- Purpose: holds the socket of a drone's motor cut-off plug, where a hand can reach it through the pod's side.
- Datum: the edge of a 3 mm plywood tray, at its top face.
- The socket is a block 22 mm long fore and aft, 11 mm high and 18 mm deep. Its mouth faces outward, 29 mm beyond the tray's edge, with its centre 16.5 mm above the tray.
- Two 4.5 mm cables leave the socket's back.
- The tray is free for 30 mm inward from its edge. The pod's wall stands just beyond the socket's mouth.
- The plug is pushed in and pulled out by hand, with up to 50 N, before and after each flight.
- -20 to 70 °C.
- 30 needed each year.

The socket hangs in the air beside the tray, so the holder is a bracket with a sleeve at its end. Sintered PA12 is tough enough for daily pulls, insulates, and lets sleeve, slope and foot be one piece without a tool.

The sleeve surrounds the socket on four sides with walls of 1.9 mm, of which the lower one thickens from the mouth inward to about 9.5 mm, and is open at both ends: the plug enters outside and the cables leave inside. Its opening is 0.2 mm larger than the socket, for glue.

A foot lies on 28 mm of the tray, over a width of 26 mm, and is bonded there. A pull of 50 N on these 728 mm² is 0.07 MPa in shear. It acts 16.5 mm above the tray, so it also tries to lift the foot's inner end: 825 N mm on a section modulus of 26 x 28² / 6 = 3397 mm³ is 0.24 MPa in tension. Pushing the plug in does the same at the tray's edge. Epoxy on abraded faces bears several times that, so no screws are needed. From the foot the underside slopes up to the sleeve's mouth, starting 8 mm beyond the tray's edge. That gives the arm its greatest depth near the tray, where the bending is greatest.

The model, in CadQuery:

```python
"""Arming holder. Bonded on the tray; it brings the arming socket out to the pod's side.

The origin is the drone's, not the tray's edge: that edge lies at x = -75, the tray's top face at z = -134.5, and the socket's middle at y = 224. Outward is -x, aft +y, up +z.
"""

import math
import cadquery as cq

BOND = 0.09  # half a bond line: each half stops this far short of its parting
PLAY = 0.2  # on the diameter of a bonded seat
RIB = 3  # birch plywood
SHELL = 1.5  # wall of the printed fairings
POD = [(-1745, 0, -177, -177, -177, 0.5), (-1700, 43, -174, -99, -195, 0.5), (-1600, 96, -165, -22, -217, 0.5), (-1450, 131, -141, 46, -228, 0.5),
       (-1300, 143, -116, 77, -230, 0.5), (-1150, 148, -98, 74, -230, 0.55), (-1000, 148, -86, 47, -230, 0.7), (-860, 144, -78, 15, -230, 0.9),
       (-730, 138, -71, 6, -230, 1), (-400, 134, -51, 21, -230, 1), (-45, 134, -29, 30, -230, 1), (190, 133, -25, 34, -228, 0.9),
       (335, 123, -22, 32, -198, 0.6), (500, 84, -20, 27, -126, 0.3), (600, 54, -20, 23, -79, 0.05), (665, 41, -20, 21, -61, 0)]
NOSE_Y = POD[0][0]
RADOME_Y = POD[8][0]
SADDLE_Y = POD[10][0]
RAKE = math.degrees(math.atan2(POD[10][2] - POD[8][2], SADDLE_Y - RADOME_Y))  # of the straight part of the chine
LONGERON = (15, 13)
LONGERON_Z = -145
TRAY_W, TRAY_Z = 150, LONGERON_Z + LONGERON[0] / 2 + RIB  # plywood trays and their top face
ARMING = (22, 11, 18)
ARMING_Y = 224
ARMING_Z = -118


def between(a, b, t):
    return a + (b - a) * t


def faired(xs, ys, x):
    """The value at x on a smooth curve through the points that never overshoots them."""
    rates = [(ys[k + 1] - ys[k]) / (xs[k + 1] - xs[k]) for k in range(len(xs) - 1)]
    slopes = [rates[0], *(2 * p * q / (p + q) if p * q > 0 else 0 for p, q in zip(rates, rates[1:])), rates[-1]]
    if not xs[0] < x < xs[-1]:
        k = 0 if x <= xs[0] else -1
        return ys[k] + slopes[k] * (x - xs[k])
    k = max(i for i in range(len(rates)) if xs[i] <= x)
    h = xs[k + 1] - xs[k]
    t = (x - xs[k]) / h
    return (1 + 2 * t) * (1 - t) ** 2 * ys[k] + t * (1 - t) ** 2 * h * slopes[k] + t * t * (3 - 2 * t) * ys[k + 1] + t * t * (t - 1) * h * slopes[k + 1]


def pod_row(y):
    """Half width, chine, top, bottom and sharpness at y; faired over the root of the distance, which rounds the nose."""
    steps = [math.sqrt(row[0] - NOSE_Y) for row in POD]
    row = [faired(steps, [r[k] for r in POD], math.sqrt(max(y - NOSE_Y, 0))) for k in range(1, 6)]
    if RADOME_Y <= y <= SADDLE_Y:
        row[1] = POD[8][2] + (y - RADOME_Y) * math.tan(math.radians(RAKE))
    return row


def pod_point(y, t, side, inset=0.0, closed=False):
    """t runs from the chine (0) to the top or bottom (1); closed keeps both halves of an inset section equally wide."""
    row, ahead = pod_row(y), pod_row(y + 0.05)
    rate = [(b - a) / 0.05 for a, b in zip(row, ahead)]
    sharp = {1: row[4], -1: 0.6 * row[4]}
    lean = {s: 0.2 * sharp[s] * row[0] / ((0.552 + 0.07 * sharp[s]) * abs(row[2 if s > 0 else 3] - row[1])) for s in (1, -1)}
    width = row[0] - inset * max(math.hypot(1, lean[s], rate[0] + s * lean[s] * rate[1]) for s in ((1, -1) if closed else (side,)))
    k, end = sharp[side], 2 if side > 0 else 3
    crown = row[end] - side * inset * math.hypot(1, rate[end])
    across = (1 - t) ** 3 + 3 * t * (1 - t) ** 2 * (1 - 0.2 * k) + 3 * t * t * (1 - t) * (0.552 - 0.17 * k)
    up = 3 * t * (1 - t) ** 2 * (0.552 + 0.07 * k) + 3 * t * t * (1 - t) + t ** 3
    return cq.Vector(width * across, y, between(row[1] + side * BOND * (not closed), crown, up))


def pod_quarter(y, side, inset=0.0, rake=0.0, closed=False):
    """Nine points from the left chine to the centre line, in a plane through the chine at y whose top leans forward by rake."""
    points, lean, chine = [], math.tan(math.radians(rake)), pod_row(y)[1]
    for k in range(9):
        p = pod_point(y, k / 8, side, inset, closed)
        for _ in range(3 if rake else 0):
            p = pod_point(y - (p.z - chine) * lean, k / 8, side, inset, closed)
        points.append(cq.Vector(p.x, y - (p.z - chine) * lean, p.z))
    return points


def pod_width(y, z, inset=0.0):
    """Half the width of the pod's lower part at y, z."""
    points = pod_quarter(y, -1, inset)[::-1]
    return faired([p.z for p in points], [p.x for p in points], z)


ARMING_X = -pod_width(ARMING_Y, ARMING_Z - ARMING[1] / 2 - 2, SHELL + 1)
ARMING_PLACE = cq.Plane((ARMING_X, ARMING_Y, ARMING_Z), (0, 1, 0), (1, 0, 0))  # where plug and socket meet; z points inward

(wide, deep, long), wall, foot = ARMING, 2, 28 - TRAY_W / 2
top, low = ARMING_Z + deep / 2 + wall, ARMING_Z - deep / 2 - wall
holder = (
    cq.Workplane("XZ", origin=(0, ARMING_Y, 0))
    .polyline([(ARMING_X, low), (-TRAY_W / 2 - 8, TRAY_Z), (foot, TRAY_Z), (foot, TRAY_Z + wall), (-TRAY_W / 2, low), (ARMING_X + long, low), (ARMING_X + long, top), (ARMING_X, top)])
    .close()
    .extrude(wide / 2 + wall, both=True)
    .cut(cq.Workplane(ARMING_PLACE).box(wide + PLAY, deep + PLAY, 2 * long + 2))
)

result = holder
```
